An analyser's side wall has an opening for an optional second furnace. Most units ship without it, and we need something to close the hole from inside.

Take the opening's lower front corner as the datum. The opening is 101 mm wide and 229 mm high, in 1.21 mm sheet. Four M3 studs, 6 mm long, are welded to the wall's inner face at (-7, 25), (108, 25), (-7, 204) and (108, 204). Each has a weld flange 4.5 mm across and 0.8 mm high at its root.

The piece must lie flat on the wall, show no gap from outside and come off without damage. It carries no load beyond a push by hand. The air behind it is warm and dry; the outside sees acid drips. The first furnace and its 230 V wiring stand behind it, and the wall is earthed. We build 400 analysers a year, one piece in each.

A flat plate does this job. I cut it by laser from the same 1.21 mm steel gauge as the wall and powder-coat it, since its face shows through the opening.

It laps the opening by 14 mm all round, which makes it 129 × 257 mm. The studs stand 7 mm outside the opening, so their holes lie in the middle of that lap. The corners are rounded to 4 mm.

The holes are 5 mm, not the usual 3.4 mm for M3. A smaller hole would sit on the 4.5 mm weld flange and hold the plate off the wall. At 5 mm the plate drops over the flange, and because it is thicker than the flange's 0.8 mm, a washer and nut can still clamp it. A standard 7 mm washer covers the hole.

Coated all over, the plate would have no sure path to earth, and a loose mains wire could make the face that shows live. So I mask a ring 10 mm across, round one hole on the inner face, to keep it free of powder. There the washer bears on bare steel, and a toothed washer between it and the nut keeps the contact, through the stud, with the earthed wall. Plate, washers and nut take less than 5 mm of the stud's 6 mm. The plate also fits the studs when turned over, so whoever mounts it must see the bare ring facing in.

CAD program (CadQuery, mm):

```python
"""Blank. Closes the opening for a solids furnace.

The opening's lower front corner lies at y = 277, z = 159; y runs to the rear, z up, and x = 0 is the face that lies on the wall.
"""

import cadquery as cq

PANEL = 1.21
BLANK_Y, BLANK_Z, BLANK_LAP = (277, 378), (159, 388), 14
BLANK_STUDS = [(y, z) for y in (BLANK_Y[0] - 7, BLANK_Y[1] + 7) for z in (BLANK_Z[0] + 25, BLANK_Z[1] - 25)]
STUD_FLANGE = (4.5, 0.8)

blank = (
    cq.Workplane("YZ")
    .center(sum(BLANK_Y) / 2, sum(BLANK_Z) / 2)
    .rect(BLANK_Y[1] - BLANK_Y[0] + 2 * BLANK_LAP, BLANK_Z[1] - BLANK_Z[0] + 2 * BLANK_LAP)
    .extrude(PANEL)
    .edges("|X")
    .fillet(4)
)

# On the face at x = PANEL, a ring 10 across round one hole is masked from the powder; its washer earths the plate
holes = cq.Workplane("YZ").pushPoints(BLANK_STUDS).circle((STUD_FLANGE[0] + 0.5) / 2).extrude(PANEL)

result = blank.cut(holes)
```
